- Ring that draws a removable rotor arm onto its socket and holds it there, tightened by bare hand. Datum: end of the aircraft's stub, lengths outward.
- Socket: male M35 x 1.5 thread from 4 to 10. Behind it, an O-ring of 1.8 mm cord stands 36.2 across, centred at 2.75, and should drag on this part so that it can't shake loose. Behind that, a 38.6 mm shoulder ends at 1.5.
- Arm fitting: 33 mm flange, outer face at 13, then a 30 mm neck as far as 22, where the arm's shell begins. The ring stays captive on that neck.
- Rotor thrust of 21 N acts 205 mm beyond the socket's face.
- Vibration up to 108 Hz, dry weather, frequent handling.
- 300 a year.

The thrust's moment is 21 × 205 = 4.3 N m. Across a 33 mm flange that is about 130 N at one edge, which is little for a 35 mm thread, so the sizes follow from fit and travel. The clamp force must be higher. The flange seats on the socket's face between 30 and 33 mm across, and stays shut all round only from 8 × 4.3 × 0.033 / (0.033² + 0.030²) = 570 N. With dry thread and lip (friction 0.2) that takes 570 N × 7.4 mm = 4.2 N m; greased (0.12), 570 N × 4.5 mm = 2.6 N m.

A smooth outside would miss this: a bare hand turns a smooth 39 mm ring with roughly 2 N m, which dry gives 270 N, about half of the need. So the outside has a straight knurl of 1 mm pitch, 0.4 deep, from the edge at 1.8, where the cutting wheel can enter, to 14, cut rather than rolled because the wall is only 1.8 mm, of which 1.4 stays under the grooves. Thread and lip are greased at assembly, and again whenever handling has wiped them dry: dry, even 4 N m gives only 4 / 0.0074 = 540 N. A hand then manages roughly 3 to 4 N m, which covers the 2.6 and leaves some for the O-ring's drag.

It is turned from 6061-T6 and anodised against wear. The thread is 6 mm long: four turns to release, and the neck has just that much room behind the lip.

The lip is 3 mm thick with a 30.3 bore, so it slides on the 30 mm neck and bears on the flange. Next to it a 35.4 mm relief clears the flange and lets the threading tool run out.

At the other end a plain skirt, also 35.4, squeezes the O-ring by 0.4 a side. The outside is 39 mm, close to the shoulder's size, and stops 0.3 short of it.

The model, in FreeCAD:

```python
"""Collar."""

import FreeCAD as App
import Part
from FreeCAD import Vector

COLLAR_D, COLLAR_FRONT, COLLAR_END, COLLAR_TURNS = 39, 1.8, 16, 4
THREAD_D = 35
THREAD_P = 1.5
SOCKET_FACE = 10
FLANGE_END = 13
NECK_D = 30
THREAD_START = SOCKET_FACE - COLLAR_TURNS * THREAD_P
RELIEF_W, RELIEF_D = 3, THREAD_D + 0.4
KNURLS, KNURL_DEPTH, KNURL_END = 122, 0.4, 14  # straight 90 degree grooves at 1 mm pitch, cut for a bare hand's grip


def turned(*profile):
    """A solid of revolution about z through (diameter, z) corners."""
    points = [Vector(d / 2, 0, z) for d, z in profile]
    face = Part.Face(Part.makePolygon(points + points[:1]))
    return face.revolve(Vector(0, 0, 0), Vector(0, 0, 1), 360)


lip, thread_end = NECK_D + 0.3, FLANGE_END - RELIEF_W

blank = turned((RELIEF_D + 0.6, COLLAR_FRONT), (COLLAR_D - 1, COLLAR_FRONT), (COLLAR_D, COLLAR_FRONT + 0.5), (COLLAR_D, COLLAR_END - 1.2), (COLLAR_D - 2.4, COLLAR_END),
              (lip, COLLAR_END), (lip, FLANGE_END + 0.3), (lip + 0.6, FLANGE_END), (RELIEF_D, FLANGE_END), (RELIEF_D, thread_end), (THREAD_D, thread_end),
              (THREAD_D, THREAD_START), (RELIEF_D, THREAD_START - 0.2), (RELIEF_D, COLLAR_FRONT + 0.5))

corners = [Vector(COLLAR_D / 2 + x, y, COLLAR_FRONT)
           for x, y in ((-KNURL_DEPTH, 0), (0.05, -KNURL_DEPTH - 0.05), (0.05, KNURL_DEPTH + 0.05))]
groove = Part.Face(Part.makePolygon(corners + corners[:1])).extrude(Vector(0, 0, KNURL_END - COLLAR_FRONT))

# half a pitch round, so that no groove meets the solid's seam
grooves = [groove.rotated(Vector(0, 0, 0), Vector(0, 0, 1), (i + 0.5) * 360 / KNURLS) for i in range(KNURLS)]

result = blank.cut(grooves)
Part.show(result)
```
